A hydraulic cylinder raises and lowers a dredging head by its hood. Design the lug that takes the cylinder's eye; a pair holds each of two cylinders, so 240 a year.

Seen from the side, from the auger's axis, y rearward, z up, mm:

- Cylinder pin: 20 mm, at (135, 132). The eye is 44 mm across.
- Force: 20 kN push or 12 kN pull for each cylinder, shared by two lugs, at 26 to 34 degrees above the rearward direction.
- Hood: 4.76 mm sheet, rolled to an outer radius of 105, from 56 degrees below the y axis to 48 above it.
- On the hood's flat top stands a cross beam, 12.7 thick and 40 high. The far corner of its upper edge is at (57, 144).
- A screwdriver must reach a cover screw through the lug at (72, 99).

The pin holes of each pair must line up after welding. It works in silty water.

Ten kilonewtons on thin rolled sheet would dent it, so the lug must spread its load. I cut it from 9.53 mm S235 by laser, and it is welded both to the stiff cross beam and to the hood.

From the beam's edge the outline runs round the pin at a radius of 28 mm and back to the hood. From there it carries on as a rib 20 mm high, hugging the sheet down to 40 degrees below the axis. The push then enters the hood along a long weld and not at one point.

At the pin, 10 kN presses on 20 × 9.53 mm, or 52 MPa. Beside the hole 36 mm of width remains, at about 29 MPa. Both are low for this steel.

The laser cuts the pin hole at 18 mm. After welding it is bored and reamed in line with its partner to the 20 mm drawn. A 14 mm hole lets the screwdriver through, and all four lugs have it so that one cut part serves everywhere.

The model, in build123d:

```python
"""Hood lug, drawn flat from the auger's axis: x rearward, y up, z through its thickness."""

from functools import cache
from math import acos, atan2, cos, degrees, hypot, radians, sin, tan
from build123d import *

def both(half):
    return -half, half


def polar(r, angle, about=(0, 0)):
    return about[0] + r * cos(radians(angle)), about[1] + r * sin(radians(angle))


T10 = 9.53
T13 = 12.7
SIDES = (-1, 1)
CYLINDER_EYE = (248, 352)
CYLINDER_PIN = 20
LUG_R = 28
AUGER = (113, 220)
HOOD_R = 105
HOOD_TOP = 48
BEAM_AT = 41
BEAM_H = 40
LUG_RIB = (20, -40)
CHAIN_PITCH = 25.4
CHAIN_TEETH, CHAIN_LINKS, CHAIN_SLACK, CHAIN_ANGLE = (13, 10), 32, 0.55, 20
CHAIN_SPAN = (CHAIN_LINKS - sum(CHAIN_TEETH) / 2) * CHAIN_PITCH / 2 - CHAIN_SLACK
CASE_R = (78, 66)
CASE_WALL = 10


def outline(corners):
    """A face through corners (x, y), rounded where a radius follows."""
    if sum(a[0] * b[1] - a[1] * b[0] for a, b in zip(corners, [*corners[1:], corners[0]])) < 0:
        corners = corners[::-1]
    points, runs = [Vector(*c[:2]) for c in corners], []
    for k, corner in enumerate(corners):
        p = points[k]
        a, b = (points[k - 1] - p).normalized(), (points[(k + 1) % len(points)] - p).normalized()
        r, half = corner[2] if len(corner) > 2 else 0, radians(a.get_angle(b)) / 2
        runs.append((p + a * (r / tan(half)), p + (a + b).normalized() * (r / sin(half) - r), p + b * (r / tan(half))) if r else (p,))
    edges = []
    for run, following in zip(runs, runs[1:] + runs[:1]):
        if len(run) == 3:
            edges.append(Edge.make_three_point_arc(*run))
        if (following[0] - run[-1]).length > 1e-6:
            edges.append(Edge.make_line(run[-1], following[0]))
    return Face(Wire(edges))


def holes(d, spots):
    with Locations(*spots):
        Circle(d / 2, mode=Mode.SUBTRACT)


def eye_plate(centre, r, foot):
    """The outline from the two ends of a foot round a circle."""
    def touch(p, turn):
        away = hypot(p[0] - centre[0], p[1] - centre[1])
        return degrees(atan2(p[1] - centre[1], p[0] - centre[0]) + turn * acos(r / away))
    a, b = touch(foot[0], -1), touch(foot[1], 1)
    first, last = polar(r, a, centre), polar(r, b, centre)
    nose = Edge.make_three_point_arc(last, polar(r, b + (a - b) % 360 / 2, centre), first)
    face = Face(Wire([Edge.make_line(first, foot[0]), Edge.make_line(*foot), Edge.make_line(foot[1], last), nose]))
    return face if face.normal_at().Z > 0 else -face


EYE_IN_HEAD = (CYLINDER_EYE[0] - AUGER[0], CYLINDER_EYE[1] - AUGER[1])


def on_top(out, up):
    """A point so far out from the hood's flat top, and so far up it."""
    return polar(up, HOOD_TOP + 90, polar(HOOD_R + out, HOOD_TOP))


def less_hood():
    """Takes the hood and its beam out of a plate's sketch."""
    Circle(HOOD_R, mode=Mode.SUBTRACT)
    add(outline([(0, 0), on_top(0, 0), on_top(0, BEAM_AT), on_top(BEAM_H, BEAM_AT), on_top(BEAM_H, 200), on_top(-HOOD_R, 200)]), mode=Mode.SUBTRACT)


BEAM_EDGE = on_top(BEAM_H, BEAM_AT + T13)


@cache
def make_hood_lug():
    rib, end = HOOD_R + LUG_RIB[0], LUG_RIB[1]
    with BuildPart() as part:
        with BuildSketch():
            Circle(rib)
            add(outline([(0, 0), polar(300, end), polar(300, HOOD_TOP)]), mode=Mode.INTERSECT)
            add(outline([(0, 0), polar(rib - 1, 10), EYE_IN_HEAD, BEAM_EDGE]))
            add(eye_plate(EYE_IN_HEAD, LUG_R, [BEAM_EDGE, polar(rib - 1, 10)]))
            less_hood()
            holes(CYLINDER_PIN, [EYE_IN_HEAD])
            holes(14, [tuple((Rot(Z=CHAIN_ANGLE) * Pos(*case_screws()[4])).position)])  # the way to a screw of the chain cover
        extrude(amount=T10)
    return part.part


def case_screws():
    a, b = [r - CASE_WALL / 2 for r in CASE_R]
    turn, far = degrees(acos((a - b) / CHAIN_SPAN)), (CHAIN_SPAN, 0)
    flanks = [polar(a + (b - a) * f, side * turn, (CHAIN_SPAN * f, 0)) for side in SIDES for f in ((0.1, 0.38, 0.86) if side > 0 else (0.1, 0.5, 0.86))]
    return [*flanks, *[polar(a, 180 + t) for t in both(35)], *[polar(b, t, far) for t in both(40)]]


result = make_hood_lug()
```
